A drone measures its height over the crop with a rotating radar in a closed drum. This part is the drum's inner end, between the bracket and the dome. 2,000 a year.

The origin is on the drum's horizontal axis at the bracket's face, z outward.
- Bracket: 4.5 mm holes at (±16, ±16) and a 10 mm hole on the axis for the lead.
- Radar module, 0.26 kg: a flat foot 64 mm across with M4 threads at the same four points. Its antenna turns beyond z 27 and reaches 38 mm from the axis.
- Dome: rim at z 18, 108 mm outside and 104 mm inside, about 0.11 kg. It is never taken off.
- Landing shocks reach three times the weight.
- Sun, rain, spray and dust must stay out of the drum.

Sun and weather choose ASA, and a shallow round cup suits moulding. The floor is 2.5 mm thick and lies between bracket and module, so the same four screws clamp all three. The module's weight then passes straight through, and the cup itself carries only the dome.

The floor's five holes are sealed at assembly. The lead is 3.5 mm thick in a 10 mm hole, and if the module's foot lay dry on the floor, spray could creep under it into the drum. So before the module is screwed down, the floor gets an unbroken 3 mm bead of neutral-cure silicone in a ring 57 mm across, outside the screws and under the foot; the lead hole is then filled round the lead from behind.

The side is about 3 mm thick and rises to a shoulder at z 18, where the dome's rim rests. From there a spigot, 103.5 mm across and 6 mm long, stands up inside the dome. It centres the dome and gives a ring of adhesive that seals the joint. The spigot's wall narrows to 1.3 mm at its tip. It has 0.5 mm of room across, because each of the two mouldings can scatter by about 0.2 mm either way at this size; 0.1 to 0.9 mm is then left. With only 0.1 mm of room, some domes would be up to 0.3 mm too tight, and would jam and wipe the adhesive off. The adhesive is a two-part methacrylate, which bonds ASA and fills such gaps.

The outside leans for draft and ends 0.5 mm inside the dome's surface. The mould parts at the shoulder. A 5 mm radius outside and 2.5 mm inside carry the floor into the side without a thick corner.

CAD program (OpenSCAD, mm):

```openscad
// Radar base.

$fn = 192;
eps = 0.01;

SPIGOT_ROOM = 0.5;  // across, in the dome: each of the two mouldings can scatter by 0.2 either way
CLEAR_4 = 4.5;
CORNERS = [[1, 1], [-1, 1], [-1, -1], [1, -1]];
RADAR_D = 108;
RADAR_BASE_L = 18;
RADOME_WALL = 2;
RADAR_SCREWS = 16 * CORNERS;
RADAR_LEAD_HOLE = 10;  // filled round the lead; a ring of silicone under the module's foot shuts off the screw holes
FLOOR = 2.5;

r = RADAR_D / 2;
top = RADAR_BASE_L;
spigot = RADAR_D / 2 - RADOME_WALL - SPIGOT_ROOM / 2;

function xy(p) = [p[0], p[1]];
function unit(v) = v / norm(v);

// The arc that rounds corner p, between its neighbours a and b, by the given radius.
function arc(a, p, b, radius, steps = 24) =
    let (
        u = unit(a - p),
        v = unit(b - p),
        half = acos(u * v) / 2,
        centre = p + unit(u + v) * radius / sin(half),
        start = p + u * radius / tan(half) - centre,
        from = atan2(start[1], start[0]),
        sweep = -sign(cross(u, v)) * (180 - 2 * half)
    )
    [for (i = [0 : steps]) let (t = from + sweep * i / steps) centre + radius * [cos(t), sin(t)]];

// A solid of revolution about z through [radius, z] points; a third number rounds the corner.
module turned(points) {
    n = len(points);
    rotate_extrude()
        polygon([
            for (i = [0 : n - 1])
                let (p = points[i])
                each len(p) == 3
                    ? arc(xy(points[(i + n - 1) % n]), xy(p), xy(points[(i + 1) % n]), p[2])
                    : [p]
        ]);
}

module pegs(d, points, z0, z1) {
    for (p = points)
        translate([p[0], p[1], z0])
            cylinder(d = d, h = z1 - z0);
}

difference() {
    turned([
        [RADAR_LEAD_HOLE / 2, 0],
        [r - 1.5, 0, 5],
        [r - 0.5, top],
        [spigot, top],
        [spigot - 0.1, top + 6],
        [spigot - 1.4, top + 6],
        [r - 4, FLOOR, 2.5],
        [RADAR_LEAD_HOLE / 2, FLOOR]
    ]);
    pegs(CLEAR_4, RADAR_SCREWS, -eps, FLOOR + eps);
}
```
